The wheels of our skid-steered barn robot have bought rims without centres. We need the centre. Datum is the wheel's axis and the hub's flange face.

- Hub: 165 mm flange, 92 mm pilot, eight M10 threads on a 132 mm circle.
- Rim: 336 mm bore, with four lugs at 90°, level with the hub's flange face. Each lug has two M10 threads on a 304 mm circle, 7° to either side of its middle. The lugs' inner edges are 136 mm from the axis.
- An 8 mm stiffening ring, 276 mm across, will be welded to the outer face, between the two rows of screws.
- Loads: 950 N·m of torque, 6 kN of wheel load, and 4.1 kN sideways at the tread, 365 mm from the axis, in a turn on dry concrete.

It lives in slurry. Four per robot, 400 a year.

Turning on the spot governs: 4.1 kN × 365 mm = 1.5 kN·m tries to tip the disc over the hub's flange. Spread round that edge, it peaks at a shear of 70 N per mm, across 53 mm of free plate. In 8 mm plate this bends to about 175 MPa. A 5 mm plate would reach 450 MPa, above S355's yield. The four lugs make local peaks, which the welded ring spreads.

Hub flange and rim lugs are level, so a flat plate does and no press tool is needed. The laser cuts a 286 mm circle with four tabs that reach out over the lugs and stay about 2 mm clear of the rim's bore.

The 92.4 mm centre hole locates on the pilot. All sixteen screw holes are 11 mm, for M10 with play. The plate is powder coated, but the clamped faces stay bare, because paint under a screw joint creeps and loosens it.

The model, in CadQuery:

```python
"""Wheel disc."""

import math
import cadquery as cq

CLEAR = {3: 3.4, 4: 4.5, 5: 5.5, 6: 6.6, 8: 9, 10: 11, 12: 13.5, 16: 16.5, 24: 25}  # clearance holes by thread
SIDES = (1, -1)  # left, right
DISC_T = 8
DISC_R = 143
DISC_TAB_R = 164
HUB_PCD, RIM_PCD, RIM_SCREW_ANGLE = 132, 304, 7
HUB_PILOT_D = 92


def polar(r, angle):
    return (r * math.cos(math.radians(angle)), r * math.sin(math.radians(angle)))


def circle_of(pcd, count, start=0):
    return [polar(pcd / 2, start + 360 * k / count) for k in range(count)]


HUB_SCREWS = circle_of(HUB_PCD, 8)
RIM_SCREWS = [p for s in SIDES for p in circle_of(RIM_PCD, 4, 45 + s * RIM_SCREW_ANGLE)]

tab = (
    cq.Workplane("XY")
    .polyline([(120, -62), (DISC_TAB_R, -28), (DISC_TAB_R, 28), (120, 62)])
    .close()
    .extrude(DISC_T)
    .edges("|Z and >X")
    .fillet(12)
)

disc = cq.Workplane("XY").circle(DISC_R).extrude(DISC_T)
for k in range(4):
    disc = disc.union(tab.rotate((0, 0, 0), (0, 0, 1), 45 + 90 * k))

disc = (
    disc.faces(">Z")
    .workplane(origin=(0, 0, DISC_T))
    .pushPoints([(0, 0)])
    .hole(HUB_PILOT_D + 0.4)
    .pushPoints(HUB_SCREWS + RIM_SCREWS)
    .hole(CLEAR[10])
)

result = disc
```
